In the drive of a robot's door, this arm takes the motor's torque from a slip clutch and passes it to a link.
- The door's own lever is 40 mm long, and must turn through the same angle as the motor.
- Clutch hub: a plain 12 mm seat, 6 mm long, on which the arm must be able to slip round. The seat also holds two friction washers, each 1.5 mm thick, 12.2 mm inside and 26 outside, one on each face of the arm.
- The clutch slips at 2 N m under 350 N of clamping.
- Link: turns on a shoulder screw with an M5 thread 6 mm long, locked by a nut 2.5 mm thick. At worst it pulls at 32 degrees to the arm.
- Dry interior, no lubricant near the clutch.
- Needed: 3,000 a year.

For the door to follow the motor one to one, the crank must match the lever, so its centres are 40 mm apart. The pin force is then at most 2 / (0.04 × sin 32°) = 94 N, which is small, and a flat bar will do.

Thickness follows from the seat: 6 mm less two washers of 1.5 leaves 3 mm. The M5 thread has almost four turns in that, and the thin nut behind it still fits on the 6 mm screw.

The large end is also a friction disc, so it is 26 mm across like the washers and gives them their full face. The other end is 14 mm. I cut it from 304 sheet, because rust on the rubbing faces would shift the slipping torque, and oil against rust is not allowed here. The bore is reamed to 12.1 mm, so the arm is centred on the hub and can still slip round. With 0.1 mm of play over only 3 mm, the bore alone would let the pin end rock by 0.1 / 3 × 40 = 1.3 mm; the washers, clamped on both faces, hold the arm flat. Bore and thread are made in one jig to keep their distance.

CAD program (build123d, mm):

```python
"""Crank."""

import math
from build123d import *

LEVER = 40
CRANK = 3
CRANK_BORE = 12.1
CUT = dict(mode=Mode.SUBTRACT)


def polar(length, degrees):
    return Vector(length * math.cos(math.radians(degrees)), length * math.sin(math.radians(degrees)))


length = LEVER
eyes = (26, 14)
holes = [(0, CRANK_BORE), (LEVER, 5)]
thickness = CRANK

with BuildPart() as bar:
    with BuildSketch():
        lean = math.asin((eyes[0] - eyes[1]) / 2 / length)
        a, b = (Vector(x, 0) + polar(d / 2, 90 - math.degrees(lean)) for x, d in zip((0, length), eyes))
        with BuildLine():
            ThreePointArc(a, (-eyes[0] / 2, 0), (a.X, -a.Y))
            Line((a.X, -a.Y), (b.X, -b.Y))
            ThreePointArc((b.X, -b.Y), (length + eyes[1] / 2, 0), b)
            Line(b, a)
        make_face()
        for x, d in holes:
            with Locations((x, 0)):
                Circle(d / 2, **CUT)
    extrude(amount=thickness / 2, both=True)

result = bar.part
```
